Over the motor of a wafer aligner goes a cover that keeps its dust away from the wafer. The motor's mount is 80 x 44 mm and rises 124 mm above the floor of a base tray, which is 196 mm wide and 214 mm long. A turning hub, 30 mm across, comes up on the centre line, and the wafer chuck on it begins 167 mm above the same floor. Flat end plates, screwed to the tray, will be welded to the cover's two ends. The cover must lift straight off once the chuck is removed. It carries no load but is wiped with alcohol. Twenty are needed a year.

With separate end plates, the cover itself needs only a top and two sides, which is one sheet with two bends. I use steel DC01, 1.5 mm thick, because it folds and welds easily; paint follows welding.

The channel is 200 mm wide outside, so 197 mm inside, and slips over the 196 mm tray with 0.5 mm at each side. It is 215 mm long, with the hole at mid-length. At the tray's own 214 mm the welded end plates would have no play over the tray, and the paint on their inner faces would make them bind when the cover is put on or lifted off. So the cover is 1 mm longer than the tray, which gives 0.5 mm at each end before paint. Its height is 154 mm: the sides reach down to the tray's floor, the top clears the motor's mount by 28.5 mm, and 13 mm remain below the chuck.

A 34 mm hole leaves 2 mm around the hub, narrow enough to hold back most dust without touching. The sides need no screw holes, since the end plates take the fixings.

The model, in FreeCAD:

```python
"""Aligner cover."""

import math
import FreeCAD as App
import Part
from FreeCAD import Vector

SHEET = 1.5
END_PLAY = 0.5  # between the tray and each welded end plate, before paint
ALIGNER = Vector(200, 1617 - 1400, 1184 - 1030)
ALIGNER_COVER = ALIGNER - Vector(0, 2 * (SHEET - END_PLAY), 0)


def folded(size, t=SHEET):
    """Sheet at the top of the size, with flanges at both x sides bent at an inside radius of one thickness; they fill the height."""
    w, h = size.x, size.z
    bend = 2 * t
    outer, inner = bend * (1 - math.sqrt(0.5)), t * (2 - math.sqrt(0.5))

    def at(x, z):
        return Vector(x, 0, z)

    def line(a, b):
        return Part.LineSegment(a, b).toShape()

    def arc(a, b, c):
        return Part.Arc(a, b, c).toShape()

    section = Part.Wire([
        line(at(0, 0), at(0, h - bend)),
        arc(at(0, h - bend), at(outer, h - outer), at(bend, h)),
        line(at(bend, h), at(w - bend, h)),
        arc(at(w - bend, h), at(w - outer, h - outer), at(w, h - bend)),
        line(at(w, h - bend), at(w, 0)),
        line(at(w, 0), at(w - t, 0)),
        line(at(w - t, 0), at(w - t, h - bend)),
        arc(at(w - t, h - bend), at(w - inner, h - inner), at(w - bend, h - t)),
        line(at(w - bend, h - t), at(bend, h - t)),
        arc(at(bend, h - t), at(inner, h - inner), at(t, h - bend)),
        line(at(t, h - bend), at(t, 0)),
        line(at(t, 0), at(0, 0)),
    ])
    return Part.Face(section).extrude(Vector(0, size.y, 0))


def make_aligner_cover():
    size = ALIGNER_COVER
    bore = Part.makeCylinder(34 / 2, 3 * SHEET, Vector(size.x / 2, size.y / 2, size.z - 2 * SHEET))
    return folded(size).cut(bore)


result = make_aligner_cover()
Part.show(result)
```
